The operator sets this end piece on the mouth of a heat exchanger tube, of 21 to 23 mm bore, and an 11 mm cleaning lance passes through it both ways with a 15 mm fitting, which has a 1.5 mm chamfer at its rear, and a 14 mm nozzle. It mounts on a guide tube of 25 mm outside and 22 mm bore, which has two 2.6 mm holes, 14.5 mm from its end and 45° to either side of straight down. It must come off with a hex key, because each size of exchanger tube or lance has its own; it works in dirty water, takes 200 N along its axis when the lance is pulled back and 50 N across it, and 120 are made a year.

One size has to find its place in bores from 21 to 23 mm, so the tip is a cone, from 30 down to 20 mm over its last 23 mm. It enters 2 mm into the smallest bore and 7 mm into the largest.

Inside, the way is 16.5 mm for the 15 mm fitting. The mouth flares to 19 mm over 4 mm, so a returning fitting is led in instead of catching: the lance lies up to 2.75 mm low in the way, which puts the start of the fitting's chamfer 8.75 mm from the axis, inside the mouth's 9.5 mm. The flare leaves a rim of only 0.5 mm, which is tumbled round. An 8 mm taper joins the guide tube's 22 mm bore.

The guide tube enters a 25.2 mm socket, 20 mm deep, and bears on its floor. The 200 N goes there, at under 2 MPa, and not through the screws. A 38 mm collar gives 6.4 mm of wall for two M4 set screws, whose points enter the tube's holes. It is turned from 304 bar.

The part in build123d (millimetres):

```python
"""Nose piece. Its cone enters 1 inch tubes of 21 to 23 bore, and its flared mouth leads the fitting back in. Two dog points hold it, for it is changed with the size of tube and lance. Origin at the collar's open end, z toward the tip and -y down; the guide tube ends at z = 20."""

import math
from build123d import *

SIDES = (-1, 1)
DOG_WAYS = [Vector(0, -1, 0).rotate(Axis.Z, side * 45) for side in SIDES]  # a pair of them, from beneath
TUBE_D = 25
TUBE_WALL = 1.5
SLIP = 0.2
TIP_COLLAR_D, TIP_COLLAR_L, TIP_ROOT_D, TIP_ROOT_L, TIP_END_D, TIP_L = 38, 11, 30, 23, 20, 46
TIP_SOCKET, TIP_BORE, TIP_LEAD, TIP_MOUTH_D, TIP_FLARE = 20, 16.5, 8, 19, 4
TIP_SCREW_Z = TIP_COLLAR_L / 2


def path(*corners, close=False):
    """A wire through corners (x, y, z); a fourth size rounds the corner."""
    points, ends = [Vector(c[:3]) for c in corners], []
    for k, (here, corner) in enumerate(zip(points, corners)):
        if len(corner) < 4:
            ends.append([here])
            continue
        back, on = (points[k - 1] - here).normalized(), (points[(k + 1) % len(points)] - here).normalized()
        half, radius = math.radians(back.get_angle(on)) / 2, corner[3]
        ends.append([here + back * radius / math.tan(half), here + (back + on).normalized() * radius * (1 / math.sin(half) - 1), here + on * radius / math.tan(half)])
    edges = []
    for k, end in enumerate(ends):
        if len(end) == 3:
            edges.append(Edge.make_three_point_arc(*end))
        if (close or k + 1 < len(ends)) and (ends[(k + 1) % len(ends)][0] - end[-1]).length > 1e-6:
            edges.append(Edge.make_line(end[-1], ends[(k + 1) % len(ends)][0]))
    return Wire(edges)


def outline(*corners, on=Plane.XY):
    """A face through corners (u, v) of a plane; a third size rounds the corner."""
    return on * Face(path(*[(u, v, 0, *radius) for u, v, *radius in corners], close=True))


def half_section(*corners):
    """Half of a turned piece, through corners (diameter, z); a third size chamfers the corner."""
    points, cut = [Vector(d / 2, z) for d, z, *_ in corners], []
    for k, (here, corner) in enumerate(zip(points, corners)):
        beside = (points[k - 1], points[(k + 1) % len(points)])
        cut += [here + (p - here).normalized() * corner[2] for p in beside] if len(corner) == 3 else [here]
    return outline(*[(p.X, p.Y) for p in cut], on=Plane.XZ)


def hole(at, way, d, depth):
    """Cuts a hole in the part that is being built."""
    add(Solid.make_cylinder(d / 2, depth, Plane(at, z_dir=way)), mode=Mode.SUBTRACT)


bore = TUBE_D + SLIP
with BuildPart() as part:
    revolve(half_section((bore, 0, 0.5), (TIP_COLLAR_D, 0, 1), (TIP_COLLAR_D, TIP_COLLAR_L, 1), (TIP_ROOT_D, TIP_COLLAR_L), (TIP_ROOT_D, TIP_ROOT_L), (TIP_END_D, TIP_L), (TIP_MOUTH_D, TIP_L),
                         (TIP_BORE, TIP_L - TIP_FLARE), (TIP_BORE, TIP_SOCKET + TIP_LEAD), (TUBE_D - 2 * TUBE_WALL, TIP_SOCKET), (bore, TIP_SOCKET)))
    for way in DOG_WAYS:
        hole((0, 0, TIP_SCREW_Z), way, 4, TIP_COLLAR_D)

result = part.part
```
